Under a cargo drone, skids of 16 x 1.5 mm aluminium tube lie against the flat outer faces of the legs and wheel brackets. A part is needed that holds the tube there without drilling it.

With the tube's axis as datum:
- The flat face lies 8 mm from the axis, and continues at least 30 mm to one side.
- On that side it takes two M5 screws, 18 mm from the axis and ±11 mm along the tube.
- On the other side is the ground: stay within 15 mm of the axis.
- When the aircraft is wheeled over bumps with its load, the tube is pushed lengthwise with up to 950 N, and crosswise with 340 N.
- Mud, rain and stones.
- The same part serves every place, upper and lower.
- 1000 a year.

With screws allowed on one side only, the part works as a hooked saddle. A U-shaped seat, 16.2 mm wide, goes round the tube, and a 5.6 mm tab carries the two screws.

The tab stands 0.4 mm clear of the flat face. As the screws tighten, its edge, 27 mm from the tube's axis, meets the face and acts as a pivot. The screws sit 9 mm from that edge, so about a third of their pull squeezes the tube. Without the gap, the tab would seat first and leave the tube loose. Grip along the tube rests on a bond of epoxy, and must be tested against the 950 N.

Friction alone would ask too much of the hook. At 0.2 on both sides of the tube, 950 N needs a squeeze of 2.4 kN. With a 3 mm wall on the screws' side of the seat, this pulls 9.5 mm from the wall's middle and puts 440 MPa on it, where 6061-T6 yields at about 275. Such a hook starts to open at some 590 N of grip, 360 N short. A thicker wall is not enough, since the same squeeze puts 330 MPa on the tab across its screw holes.

So that wall is 4 mm thick, and the seat is 0.2 mm wider than the tube, which is bonded in with epoxy. Over the 900 mm² of the half-round, 950 N is then about 1 MPa. Seat and tube are roughened for it, and the tube's designer is asked to leave 36 mm unpainted at each clamp. While the epoxy is wet, the screws are tightened to 2 N m, which squeezes the tube with about 1.3 kN and leaves the wall at 150 MPa and the tab at 185. Their pull of 4 kN holds the clamp on the flat face by friction up to some 800 N; beyond that, the screws bear on the sides of their holes.

The section is the same from end to end, so at 1000 a year it is extruded in 6061, sawn to 36 mm and drilled. It is 4 mm thick outside the tube, with rounded outer corners, and reaches 11 mm toward the ground.

The model, in build123d:

```python
"""Skid clamp. An extruded saddle about the skid's axis. It stands clear of its seat, so that the screws squeeze the tube."""

from build123d import *

CUT = Mode.SUBTRACT
BOTH = (1, -1)
SKID_D = 16
SADDLE_W, SADDLE_H, SADDLE_SCREW, SADDLE_RISE, SADDLE_GRIP, SADDLE_OUT, SADDLE_GAP = 36, 22, 11, 18, 6, 12, 0.4
SADDLE_SEAT, SADDLE_WALL = 16.2, 4  # the seat's width, with room for epoxy; its wall on the screws' side


def drilled(holes):
    """A sketch of round holes, each (x, y, diameter), and windows, each (x, y, length, width)."""
    with BuildSketch() as sketch:
        for x, y, *size in holes:
            with Locations((x, y)):
                Circle(size[0] / 2) if len(size) == 1 else RectangleRounded(*size, min(min(size) / 4, 14))
    return sketch.sketch


face, back, root, top = SADDLE_GAP - SKID_D / 2, SADDLE_GRIP - SKID_D / 2, SADDLE_SEAT / 2 + SADDLE_WALL, SADDLE_RISE + 9
with BuildPart() as clamp:
    with BuildSketch(Plane.YZ) as section:
        Polygon((face, -SADDLE_H / 2), (SADDLE_OUT, -SADDLE_H / 2), (SADDLE_OUT, root), (back, root), (back, top), (face, top), align=None)
        fillet(section.vertices().group_by(Axis.X)[-1], 5)
        fillet(section.vertices().filter_by(lambda v: abs(v.X - back) < 0.01), 1)  # clear of the screws' heads
        with Locations((-SADDLE_SEAT / 2, 0)):  # its crest touches the tube
            SlotCenterToCenter(SKID_D, SADDLE_SEAT, mode=CUT)
    extrude(amount=SADDLE_W / 2, both=True)
    extrude(Plane.XZ * drilled([(s * SADDLE_SCREW, SADDLE_RISE, 5.5) for s in BOTH]), amount=SKID_D, both=True, mode=CUT)

result = clamp.part
```
